This gear ends the gearbox of a floor robot's drive wheel. It turns at 85 rpm, 4:1 down from a nylon pinion at 19.5 mm centres: 13 teeth, module 0.6, 20°, shifted out by 0.3 module.

Measured inward from the gearbox floor, the pinion's teeth span 0.5 to 7.0 mm, where a 28.4 mm gear on the same shaft begins. The cover lies at 12.0, and its 3.95 mm spigot reaches back to 8.0. The case wall is 17 mm from the axis. Outward, a bronze bush of 8 mm bore fills 0 to −8. The wheel's square socket, 5.65 mm narrowing to 5.54, spans −9.1 to −14.5. Its floor has grooves 0.6 mm deep and a 3.2 mm hole for a 2.9 mm thread-forming screw.

Torque is 0.14 N m, with 0.6 N m peaks; the wheel carries 15 N at −10.8. Make 200,000 a year.

Four to one from 13 teeth means 52. Shifting them in by 0.3 module keeps the 19.5 mm centres. At the peak the teeth carry 0.6/0.0156 = 38 N. The shift and the backlash leave them 1.12 mm thick at the root, and the load at the tip acts 1.26 mm above it, which on a 6 mm face gives roughly 6 × 38 × 1.26/(6 × 1.12²) = 38 MPa. Acetal yields at about 65 MPa, so it stands that, and it runs well against nylon.

Gear, journal and square are one moulding, so no joint has to pass the torque. The square is 5.55 mm, narrowing to 5.43, and sees about 18 MPa in shear at the peak. A pilot hole of 2.3 mm in its end takes the wheel's screw.

The journal starts at 7.95 mm in the bush. On the other side, an 8 mm hub with a 4.2 mm bore runs on the cover's spigot, so the gear is guided at both ends. It has 0.3 mm of end play. A recess leaves a web 1.9 mm thick, so that the gear doesn't sink as it cools.

The gate is on the square's end, where the grooves clear its stub. Draft leaves the journal about 0.2 mm loose at the bush's outer end.

The part in CadQuery (millimetres):

```python
"""Wheel gear. z = 0 is the outside of the gearbox floor, 1.8 below the inner face that the brief measures from; +z points into the gearbox."""

import math
import cadquery as cq

DRAFT = 0.6
ROOT_R = 0.8
PILOT = {2: 1.6, 2.2: 1.75, 2.6: 2.05, 2.9: 2.3}  # for thread-forming screws
THIRD = (0.6, 13, 52)
SHIFT, BACKLASH = 0.3, 0.08
CASE_WALL = 1.8
CASE_DEPTH = 13.8
JOURNAL_D = 7.9
SQUARE = 5.5
SQUARE_END = -12.7


def sin(angle):
    return math.sin(math.radians(angle))


def cos(angle):
    return math.cos(math.radians(angle))


def tan(angle):
    return math.tan(math.radians(angle))


def polar(r, angle):
    return r * cos(angle), r * sin(angle)


def teeth(module, count, shift):
    """Involute teeth. A pinion (shifted out) has a tooth on +x, a wheel (shifted in) a gap."""
    pitch, base = module * count / 2, module * count / 2 * cos(20)
    root, tip = pitch + module * (shift - 1.25), pitch + module * (shift + 1)

    def involute(r):
        a = math.acos(min(1, base / r))
        return math.tan(a) - a

    def half(r):
        width = math.pi * module / 2 + 2 * shift * module * tan(20) - BACKLASH
        return math.degrees(width / (2 * pitch) + involute(pitch) - involute(r))

    mid = (root + tip) / 2
    step = 360 / count
    first = (shift < 0) / 2 * step
    outline = cq.Workplane("XY").moveTo(*polar(root, first - half(root)))
    for k in range(count):
        middle = first + k * step
        outline = (
            outline.threePointArc(polar(mid, middle - half(mid)), polar(tip, middle - half(tip)))
            .lineTo(*polar(tip, middle + half(tip)))
            .threePointArc(polar(mid, middle + half(mid)), polar(root, middle + half(root)))
            .lineTo(*polar(root, middle + step - half(root)))
        )
    return outline.close()


def disc(d, start, end, taper=DRAFT):
    """A round pad from start to end along z, narrowing by the draft."""
    return cq.Workplane("XY", origin=(0, 0, start)).circle(d / 2).extrude(end - start, taper=taper)


stage = THIRD
face = 6
top = CASE_DEPTH - 0.15
neck = -7.2
tip = SQUARE_END
hole = PILOT[2.9]

seat = CASE_WALL + 0.15
rim = seat + 0.3 + face
web = seat + 2.2

gear = teeth(stage[0], stage[2], -SHIFT).extrude(face).translate((0, 0, seat + 0.3))

# ring-shaped pocket between the rim and the hub
outer_r = (stage[0] * (stage[2] - 3.1) - 3.4) / 2
inner_r = 8.4 / 2
lean = (rim - web) * tan(DRAFT)
pocket = (
    cq.Workplane("XZ")
    .polyline([(inner_r, rim), (outer_r, rim), (outer_r - lean, web), (inner_r + lean, web)])
    .close()
    .revolve(360, (0, 0, 0), (0, 1, 0))
    .faces("<Z")
    .edges()
    .fillet(ROOT_R)
)

square = (
    cq.Workplane("XY", origin=(0, 0, neck))
    .placeSketch(cq.Sketch().rect(SQUARE + 0.05, SQUARE + 0.05).vertices().fillet(0.6))
    .extrude(tip - neck, taper=DRAFT)
)

result = (
    gear.cut(pocket)
    .union(disc(10, seat + 0.3, seat, taper=0))
    .union(disc(JOURNAL_D + 0.05, seat, neck))
    .union(square)
    .union(disc(8, seat + face, top))
    .cut(disc(4.2, top, neck + 4.2))
    .cut(disc(hole, tip, neck + 3))
)
```
